This link rides on the first bone of the index finger in a hand orthosis and guides the elastic cord that straightens the finger. Datum: the middle joint's axis, x toward the fingertip, z toward the back of the finger.

The knuckle is at x -45. The finger is 19 mm wide, reaching 10 above the axis and 7 below. The skin of its web lies behind a line from (-42, 8) to (-20, -10).

At x 0 the next link turns on two pins, from straight to 85 degrees. Its round lobes are 6.6 mm across and 2 thick, with outer faces 24.5 apart. This link holds the pins' 2.9 mm shanks; their outer heads, 5 mm across and 0.6 high, must not stand proud. The next link should stop against this one at both ends of travel.

The cord is 5.5 by 1.1 mm, runs at z 14 and pulls up to 15 N. Sweat, daily washing; 100 a year, each to measure.

Two arches carry the cord, one at each end of a 39 mm link, which stops 6 mm short of the knuckle. Slanting rails join them, cut back at 39 degrees to clear the web.

Each tunnel is 8 mm wide at its floor and 2.2 high. Its floor rolls off at 3 mm radius, so the cord of a bent finger meets no edge.

The front arch is flat at x 0 and stops the next link when the finger is straight. Below the axis the link is cut back by half of the 85 degrees, 9.2 mm at the underside, which leaves the other half to its neighbour.

The eyes lie outside the lobes with a 0.3 mm gap. They are 1.7 mm thick, with a 3.1 mm bore and a recess that sinks the pin's head.

PA12 printed in nylon powder suits a link made to measure, and the tunnels need no supports. Built on its side, it gets round pivot holes.

The part in build123d (millimetres):

```python
"""Index base link."""

from math import copysign, cos, radians, sin, tan
from typing import NamedTuple
from build123d import *

RIB = 1.1
WALL = 2
CROWN_FLAT, FLANK = 6, 50               # every arch has a flat top and two sloping flanks
SHOULDER_RADIUS = 5
BELLY_RADIUS, BORE_RADIUS = 7.5, 4      # under the digit, and inside the arches
DISH_RADIUS = 9                         # under a fingertip
ROOF, TUNNEL, FLOOR = 1.4, 2.2, 1.6     # heights from the crown down through the cord's tunnel
TUNNEL_WIDTH, TUNNEL_WALL = 8, 1.2
TUNNEL_CORNER, CORD_PLAY = 0.5, 0.2
CORD_RADIUS, CORD_WRAP = 3, 48          # a tunnel's floor rolls off at each mouth, through half of the sharpest bend
CORD_MOUTH = 0.4                        # and the mouth is rounded all round
EDGE = 0.35                             # chamfer round the arches' ends, the eyes and the pins' heads
MOUTH = 0.3                             # both ends of a bore are rounded for the skin
CREASE, CREASE_LAND = 1.5, 1.8          # each band stays this far from the skin's fold under a bent joint; the stops beside it
FIRST_ARCH = 5.5
WEB_SLANT, RAIL = 39, 4                 # a base link is cut back to a slanting rail, clear of the finger's web
POINT_HEIGHT = 3
THUMB_BEND = 70
EYE_THICK, EYE_BORE, SIDE_GAP = 1.7, 3.1, 0.3
RECESS = 5.6
PIN_HEAD_HIGH = 0.6
CHEEK, CHEEK_BORE, CHEEK_SINK = 6.6, 3.9, 5.3       # the lobe that lies inside an eye


class Ring(NamedTuple):
    """The section of a digit's links, and the sizes that go with it."""
    width: float
    crown: float                        # pivot to the flat top
    under: float                        # pivot to the outside of the band under the digit
    scoop: float                        # pivot to the bottom of the windows
    arch: float                         # length of an arch at a joint
    eye: float                          # across the eyes of its pivots
    point: float                        # pivot to the points of the tip link
    band: float                         # pivot to the front of the tip link's band
    saddle: tuple                       # the tongue that runs on under the fingertip: reach from the pivot, width and rise
    web: float = 8                      # pivot to where a base link's rails begin
    side: float = WALL                  # side walls and cheeks; the little finger's are thinner, to pass its joint

    @property
    def cord(self):
        """Height of the cord in its tunnel: its lever about the pivot."""
        return self.crown - ROOF - TUNNEL + CORD_PLAY + RIB / 2

    @property
    def journal(self):
        """Length of a pivot pin from its foot to its shoulder."""
        return self.side + SIDE_GAP


LARGE = Ring(width=24.5, crown=17, under=10, scoop=3, arch=6.5, eye=9.5, point=15.5, band=13, saddle=(21, 15, 3.5))
SMALL = Ring(width=19, crown=14, under=9, scoop=1.5, arch=5.8, eye=9, point=11, band=10.5, saddle=(16, 12, 2.5), web=6, side=1.4)
THUMB = Ring(width=26.5, crown=17, under=12, scoop=4.5, arch=6.5, eye=10, point=13.5, band=10, saddle=(18, 15, 3))


class Digit(NamedTuple):
    ring: Ring
    knuckle: tuple                      # centre of the wearer's knuckle
    across: tuple                       # heading and cant of the axis that it bends about
    phalanx: float                      # knuckle to the first pivot
    base: float                         # length of the base link
    middle: float                       # pivot to pivot of the middle link
    knuckle_bend: float                 # range of the knuckle
    bend: float                         # range of the first pivot
    spread: float                       # as worn: turned toward the little finger,
    droop: float                        # toward the palm,
    roll: float                         # about the digit,
    curl: float = 0                     # and at the first pivot


LONG_BASE, LONG_MIDDLE, LONG_BEND = 42, 29, 95      # the middle and ring fingers share their links
DIGITS = {
    "index": Digit(LARGE, (-12, -28.5, -18), (14, 5), 45, 39, 32, 80, 85, spread=-10, droop=14, roll=-3, curl=3),
    "middle": Digit(LARGE, (-9, -5.7, -13), (13, 2), 48, LONG_BASE, LONG_MIDDLE, 85, LONG_BEND, spread=0.5, droop=8, roll=-8),
    "ring": Digit(LARGE, (-3.2, 13.8, -15), (4, 5), 47, LONG_BASE, LONG_MIDDLE, 90, LONG_BEND, spread=14.5, droop=7, roll=13),
    "little": Digit(SMALL, (2.5, 33, -21.5), (8, -2), 37, 32, 21.5, 75, 85, spread=27, droop=0, roll=9),
    "thumb": Digit(THUMB, (20, -62, -39), (-58, -52), 33, 27, 0, 50, THUMB_BEND, spread=-42.5, droop=12, roll=-54),
}
STANDING = (Align.CENTER, Align.CENTER, Align.MIN)


def rounded(corners):
    """A polygon from (x, y, radius) corners."""
    with BuildSketch() as shape:
        Polygon(*[corner[:2] for corner in corners], align=None)
        for x, y, radius in corners:
            if radius:
                fillet(shape.vertices().sort_by_distance((x, y, 0))[0], radius)
    return shape.sketch


def symmetric(corners):
    """A polygon from the corners of its right half, listed upward."""
    return rounded(corners + [(-x, y, radius) for x, y, radius in reversed(corners)])


def flank_at(depth, wall):
    """Half the width, at a depth under the crown, of what lies a wall's thickness inside the flanks."""
    return CROWN_FLAT / 2 + depth / tan(radians(FLANK)) - wall / sin(radians(FLANK))


def ring_section(ring, rise=0):
    """The gabled outside of a link. Toward a fingertip its underside rises, and is dished."""
    half, belly = ring.width / 2, DISH_RADIUS if rise else BELLY_RADIUS
    shoulder = ring.crown - (half - CROWN_FLAT / 2) * tan(radians(FLANK))
    return symmetric([(half, rise - ring.under, belly), (half, shoulder, SHOULDER_RADIUS), (CROWN_FLAT / 2, ring.crown, 0)])


def bore_section(ring, rise=0):
    """The room for the digit."""
    half, deck, belly = ring.width / 2 - ring.side, ROOF + TUNNEL + FLOOR, DISH_RADIUS if rise else BELLY_RADIUS
    knee = ring.crown - deck - (half - flank_at(deck, WALL)) * tan(radians(FLANK))
    return symmetric([(half, rise + WALL - ring.under, belly - WALL), (half, knee, BORE_RADIUS), (flank_at(deck, WALL), ring.crown - deck, BORE_RADIUS)])


def tunnel(ring, rear, front):
    """The cord's way through an arch. Its floor is a hump, on which the cord of a bent digit meets no edge."""
    floor, half = ring.crown - ROOF - TUNNEL, TUNNEL_WIDTH / 2
    run, past = CORD_RADIUS * sin(radians(CORD_WRAP)), CORD_MOUTH
    knee = ring.crown - ROOF - (half - flank_at(ROOF, TUNNEL_WALL)) * tan(radians(FLANK))
    with BuildPart() as way:
        with BuildSketch(Plane.YZ.offset(rear - past)):
            add(symmetric([(half, floor - FLOOR, 0), (half, knee, 2 * TUNNEL_CORNER), (flank_at(ROOF, TUNNEL_WALL), ring.crown - ROOF, 2 * TUNNEL_CORNER)]))
        extrude(amount=front - rear + 2 * past)
        with BuildSketch(Plane.XZ):
            with Locations(((rear + front) / 2, floor - CORD_RADIUS)):
                SlotCenterToCenter(front - rear - 2 * run, 2 * CORD_RADIUS)
        extrude(amount=TUNNEL_WIDTH, both=True, mode=Mode.SUBTRACT)
    return way.part


def pivot_planes(ring, x, out=0):
    """Both sides of a pivot, facing outward, by out beyond the link's walls."""
    return [Plane((x, side * (ring.width / 2 + out), 0), x_dir=(1, 0, 0), z_dir=(0, side, 0)) for side in (1, -1)]


def eye(ring):
    with BuildPart() as disc:
        Cylinder(ring.eye / 2, EYE_THICK, align=STANDING)
        chamfer(disc.edges().filter_by(GeomType.CIRCLE), EDGE)
    return disc.part


def crease(ring, x, angle):
    """A shallow scallop in the face that runs down from the pivot at x, at an angle toward the fingertip."""
    half_chord = ring.width / 2 - WALL - CREASE_LAND
    radius = (half_chord ** 2 + CREASE ** 2) / (2 * CREASE)
    with BuildPart() as scallop:
        with BuildSketch(Plane((x, 0, 0), x_dir=(0, 1, 0), z_dir=(sin(radians(angle)), 0, -cos(radians(angle))))):
            with Locations((0, copysign(radius - CREASE, -angle))):
                Circle(radius)
        extrude(amount=2 * ring.under)
    return scallop.part


def lengthwise(section, ring, rear, front, rise):
    """A prism of a link's outside or bore, or a taper if its underside rises."""
    with BuildPart() as bar:
        with BuildSketch(Plane.YZ.offset(rear)):
            add(section(ring))
        if rise:
            with BuildSketch(Plane.YZ.offset(front)):
                add(section(ring, rise))
            loft(ruled=True)
        else:
            extrude(amount=front - rear)
    return bar.part


def link(ring, side_view, arches, creases, window=None, saddle=None, cheeks_at=None, eyes_at=None):
    """A length of the ring's section, cut to its side view, with a tunnel in each arch, cheeks behind and eyes in front."""
    span = side_view.bounding_box()
    rear, front, rise = span.min.X, ring.saddle[0] + WALL if saddle else span.max.X, ring.saddle[2] if saddle else 0
    outside, bore = lengthwise(ring_section, ring, rear, front, rise), lengthwise(bore_section, ring, rear - WALL, front + WALL, rise)
    disc, scallops, tunnels = eye(ring), [crease(ring, x, angle) for x, angle in creases], [tunnel(ring, *arch) for arch in arches]
    with BuildPart() as outline:
        with BuildSketch(Plane.XZ):
            add(side_view)
        extrude(amount=ring.width, both=True)
        if saddle:
            with BuildSketch(Plane.XY.offset(-ring.under)):
                add(saddle)
            extrude(amount=ring.under, dir=(ring.point - ring.band, 0, POINT_HEIGHT + ring.under))
    with BuildPart() as part:
        add(outside)
        chamfer([edge for end in part.faces().filter_by(Plane.YZ) for edge in end.edges()], EDGE)
        if eyes_at is not None:                                     # the eyes' roots
            with Locations(*pivot_planes(ring, eyes_at, -ring.side / 2)):
                Cylinder(ring.eye / 2, ring.side / 2 + SIDE_GAP + EDGE, align=STANDING)
        add(outline.part, mode=Mode.INTERSECT)
        add(scallops, mode=Mode.SUBTRACT)
        add(bore, mode=Mode.SUBTRACT)
        fillet(part.edges(Select.NEW), MOUTH)
        if window:
            with BuildSketch(Plane.XZ):
                add(window)
            extrude(amount=ring.width, both=True, mode=Mode.SUBTRACT)
        add(tunnels, mode=Mode.SUBTRACT)
        fillet(part.edges(Select.NEW), CORD_MOUTH)
        if eyes_at is not None:
            with Locations(*pivot_planes(ring, eyes_at, -2 * ring.side)):    # room for the next link's cheeks
                Cylinder(CHEEK / 2 + SIDE_GAP, 2 * ring.side + SIDE_GAP, align=STANDING, mode=Mode.SUBTRACT)
            with Locations(*pivot_planes(ring, eyes_at, SIDE_GAP)):
                add(disc)
            with Locations(*pivot_planes(ring, eyes_at, SIDE_GAP + EYE_THICK)):
                CounterBoreHole(EYE_BORE / 2, RECESS / 2, PIN_HEAD_HIGH, EYE_THICK)
        if cheeks_at is not None:
            with BuildSketch(*pivot_planes(ring, cheeks_at)):
                Circle(CHEEK / 2)
            extrude(amount=-ring.side)
            with Locations(*[plane.reverse() for plane in pivot_planes(ring, cheeks_at, -ring.side)]):
                CounterSinkHole(CHEEK_BORE / 2, CHEEK_SINK / 2, ring.side, counter_sink_angle=90)
    return part.part


def relief(ring, angle):
    """How far the underside is cut back from a pivot. The arches meet when the digit is straight, these cuts' sides at full bend."""
    return ring.under * tan(radians(angle))


digit = DIGITS["index"]

ring, rear, slant = digit.ring, -digit.base, tan(radians(WEB_SLANT))
top, front, round_off = ring.crown + 1, rear + FIRST_ARCH, ring.scoop + RAIL
rail_top = ring.web - FIRST_ARCH * slant + RAIL / cos(radians(WEB_SLANT))
side_view = rounded([(rear, top, 0), (rear, ring.web, 1), (rear + (ring.web + ring.under) / slant, -ring.under, 0),
                     (-relief(ring, digit.bend / 2), -ring.under, 0), (0, 0, 0), (0, top, 0)])
window = rounded([(front, top, 0), (front, rail_top, 3), (front + (rail_top + ring.scoop) / slant, -ring.scoop, round_off),
                  (-ring.arch, -ring.scoop, round_off), (-ring.arch, top, 0)])

result = link(ring, side_view, [(rear, front), (-ring.arch, 0)], [(0, -digit.bend / 2)], window, eyes_at=0)
```
